A drone's landing leg is clamped on the 13 mm square end of its drive shaft, whose rounded corners leave flats 9.2 mm wide, and this part closes the open side of the leg's jaw. Two M5 screws, 22.4 mm apart and centred on the shaft, pull it onto the square with 4 kN each; the jaw's ends stay 0.5 mm short of it, so that all the pressure goes to the shaft. Space allows 22 mm along the shaft and 38 mm across it. The joint works outdoors and is opened for service; 160 pieces a year.

The cap is a short beam: the square pushes in the middle and the screws pull outside it. From the flat's edge, at 4.6 mm, to the screw, at 11.2, the lever is 6.6 mm, so each screw bends it with 4,000 x 6.6 = 26,400 N mm.

A section 20 mm wide and 5 thick has a modulus of 83 mm³ and bears 317 MPa. 6061-T6 would yield at that, while 7075-T6 bears about one and a half times as much. At 4 mm thick the stress would rise to 495 MPa, near its yield.

A flat piece needs no more than laser cutting, with its two 5.5 mm holes drilled in a jig. It measures 20 by 33 mm, which leaves metal outside both screws, and its corners are rounded to 6 mm.

The model, in CadQuery:

```python
"""Leg cap."""

import cadquery as cq

CAP_L = 33
CAP_W = 20
CAP_T = 5
CAP_R = 6
CAP_SCREW_Z = 11.2
SIDES = (1, -1)

CAP_SCREWS = [(0, i * CAP_SCREW_Z) for i in SIDES]

cap = (
    cq.Workplane("XY")
    .rect(CAP_W, CAP_L)
    .extrude(CAP_T)
    .edges("|Z")
    .fillet(CAP_R)
    .pushPoints(CAP_SCREWS)
    .circle(5.5 / 2)
    .cutThruAll()
)

# The screw holes run the full thickness of the cap.
result = cap
```
